- Joins a small motor to the rear of a gearbox and steadies two gear pins. z = 0 where it meets the gearbox sleeve, z toward the motor; mm.
- Sleeve: 24.8 outside, bore 23.26.
- Motor face at z = 4: centring collar 5.94 across, 2.2 high; M2 threads 1.6 deep at (6.96, -4.88) and (-6.96, 4.88); nothing may reach 2.2 into it. Its pinion, 5.2 across, must pass through.
- Pins, 2.0 across, end at z = 2.9: A (-1.92, 5.90), B (4.41, 4.91). They locate the plate. Parts on them stop at z = 1.3.
- A wheel 8.65 across turns on A, up to z = 1.0.
- Two M2 screws arrive from the front at (±8.5, 0), tips at z = 3.4, and pull the gearbox together.
- Up to 90 N sideways on a pin end. Greased inside.
- 100,000 a year.

Everything here is a short boss or hole on a common floor, so I cast it in zinc and finish only the pilot, pin holes and threads, in one set-up that keeps them in line.

A 6.00 mm pilot takes the motor's collar and lets the pinion through with 0.4 mm all round. The pin holes are 2.03 mm, so the plate slides on. 90 N on about 2.3 mm² of contact is 39 MPa, which zinc bears. Since the pins locate the plate, the spigot stays as cast, 0.1 mm clear of the sleeve all round. It only closes the grease space.

The floor is 2 mm thick. Bosses for the long screws start at z = -0.5 and give about 3.7 mm of engaged thread. One motor screw lies under the wheel on A. A pan head 1.6 mm high would reach z = 0.4 and strike it, so both holes are countersunk.

The part in CadQuery (millimetres):

```python
"""Adapter plate."""

import math
import cadquery as cq

MOTOR_SCREW_AT = -35  # degrees about the axis, from the long screws
SPINDLE_D = 2  # gear pins
RUN_D = SPINDLE_D + 0.03
LEAD = 0.3  # lead-in chamfers
SMALL_LEAD = 0.15
DRAFT_OUT, DRAFT_IN, DRAFT_CORE = 0.5, 1, 3
REAM_STOCK = 0.4
BOX_D, BOX_L = 25, 21
FRONT_T, ADAPTER_T = 4, 4
ADAPTER_Z = BOX_L - ADAPTER_T
SLEEVE_L = ADAPTER_Z - FRONT_T
ROOT_R = 0.35
HOLE_R = 8.5  # long screws and motor screws
SCREW_D, SCREW_CLEAR_D, SCREW_BOSS_D, SCREW_BOSS_Z = 2, 2.3, 5, 16.5
COUNTERSINK_D = 4
POCKET_R = 10.7
REAR_SPIGOT_H, REAR_SPIGOT_PLAY = 0.7, 0.1  # as cast; both gear pins locate the adapter plate
ADAPTER_FLOOR = 2
CHAMBER_R, WEB_Z, WEB_T = 11.5, 8.2, 1.3
PILOT_D = 6
PIN_BOSS_D = 3.6
PIN_A_R, PIN_A_AT = 6.2, 108
FINE, MODULE, SHIFT = 0.35, 0.4, 0.35
OUTPUT_TEETH = (23, MODULE, -SHIFT)
WHEEL_TEETH = {1: (22, FINE, SHIFT), 2: (20, MODULE, -SHIFT), 3: (22, MODULE, -SHIFT), 4: (22, MODULE, -SHIFT)}
PINION_TEETH = {1: (12, MODULE, SHIFT), 2: (10, MODULE, SHIFT), 3: (10, MODULE, SHIFT), 4: (10, MODULE, SHIFT)}
REAR_BOSS_Z = 18.3
PIN_B_R = MODULE * (PINION_TEETH[4][0] + OUTPUT_TEETH[0]) / 2
PIN_SPAN = MODULE * (PINION_TEETH[3][0] + WHEEL_TEETH[4][0]) / 2
PIN_B_AT = PIN_A_AT - math.degrees(math.acos((PIN_A_R**2 + PIN_B_R**2 - PIN_SPAN**2) / (2 * PIN_A_R * PIN_B_R)))


def tan(degrees):
    return math.tan(math.radians(degrees))


def polar(r, degrees):
    return r * math.cos(math.radians(degrees)), r * math.sin(math.radians(degrees))


PIN_A, PIN_B = polar(PIN_A_R, PIN_A_AT), polar(PIN_B_R, PIN_B_AT)
LONG_SCREWS = [polar(HOLE_R, a) for a in (0, 180)]
MOTOR_SCREWS = [polar(HOLE_R, MOTOR_SCREW_AT + a) for a in (0, 180)]
COUNTERSINK_DEPTH = (COUNTERSINK_D - SCREW_CLEAR_D) / 2
REAR_MOUTH_R = CHAMBER_R + (ADAPTER_Z - WEB_Z - WEB_T) * tan(DRAFT_IN)
SLEEVE_REAR_R = BOX_D / 2 - SLEEVE_L * tan(DRAFT_OUT)


def section(points, radii=None):
    """A half section [(r, z), ...] revolved about z; radii rounds corners by their number."""
    sketch = cq.Sketch().polygon([*points, points[0]])
    for corner, radius in (radii or {}).items():
        sketch = sketch.reset().vertices(cq.selectors.NearestToPointSelector((*points[corner], 0))).fillet(radius)
    return cq.Workplane("XZ").placeSketch(sketch.reset()).revolve(360, (0, 0, 0), (0, 1, 0))


def post(d, start, end, draft):
    """A boss or core pin, d across at its free end and wider by its draft toward its start."""
    return section([(0, start), (d / 2 + abs(end - start) * tan(draft), start), (d / 2, end), (0, end)])


def cast_boss(d, floor, end):
    """A drafted boss with a rounded root, sunk into the floor that it stands on."""
    root, sunk = d / 2 + abs(end - floor) * tan(DRAFT_CORE), floor - math.copysign(LEAD, end - floor)
    return section([(0, sunk), (root + ROOT_R, sunk), (root + ROOT_R, floor), (root, floor), (d / 2, end), (0, end)], {3: ROOT_R})


def place_round(feature, places):
    """A round feature at each place."""
    solid = feature.val()
    return cq.Workplane("XY").pushPoints(places).eachpoint(lambda loc: solid.moved(loc), True)


def bore(d, start, end, lead=0):
    """A hole from start to end, with a lead-in at its start."""
    way = math.copysign(lead, end - start)
    mouth = [(d / 2 + lead, start), (d / 2, start + way)] if lead else [(d / 2, start)]
    return section([(0, start), *mouth, (d / 2, end), (0, end)])


def adapter_plate_casting():
    """The shoulder that meets the sleeve is at z = 0."""
    spigot, height, floor = REAR_MOUTH_R - REAR_SPIGOT_PLAY, REAR_SPIGOT_H, ADAPTER_T - ADAPTER_FLOOR
    part = (
        section([(0, floor), (POCKET_R, floor), (POCKET_R + (floor + height) * tan(DRAFT_CORE), -height),
                 (spigot - SMALL_LEAD, -height), (spigot - height * tan(DRAFT_IN), LEAD - height), (spigot, 0), (SLEEVE_REAR_R, 0),
                 (SLEEVE_REAR_R - ADAPTER_T * tan(DRAFT_OUT), ADAPTER_T), (0, ADAPTER_T)], {1: SMALL_LEAD, 7: SMALL_LEAD})
        .union(place_round(cast_boss(SCREW_BOSS_D, floor, SCREW_BOSS_Z - ADAPTER_Z), LONG_SCREWS))
        .union(place_round(cast_boss(PIN_BOSS_D - LEAD, floor, REAR_BOSS_Z - ADAPTER_Z), [PIN_A, PIN_B]))
    )
    for face, draft in ((floor, 45), (ADAPTER_T, DRAFT_CORE)):  # a countersink from one half, its hole from the other
        part = part.cut(place_round(post(SCREW_CLEAR_D, face, floor + COUNTERSINK_DEPTH, draft), MOTOR_SCREWS))
    return (
        part
        .cut(post(PILOT_D - REAM_STOCK, ADAPTER_T, floor, DRAFT_CORE))
        .cut(post(PILOT_D - REAM_STOCK, ADAPTER_T, ADAPTER_T - 2 * LEAD, 45))
    )


result = (
    adapter_plate_casting()
    .cut(bore(PILOT_D, 0, ADAPTER_T))
    .cut(place_round(bore(RUN_D, REAR_BOSS_Z - ADAPTER_Z, ADAPTER_T, SMALL_LEAD), [PIN_A, PIN_B]))
    .cut(place_round(bore(SCREW_D, SCREW_BOSS_Z - ADAPTER_Z, ADAPTER_T), LONG_SCREWS))
)
```
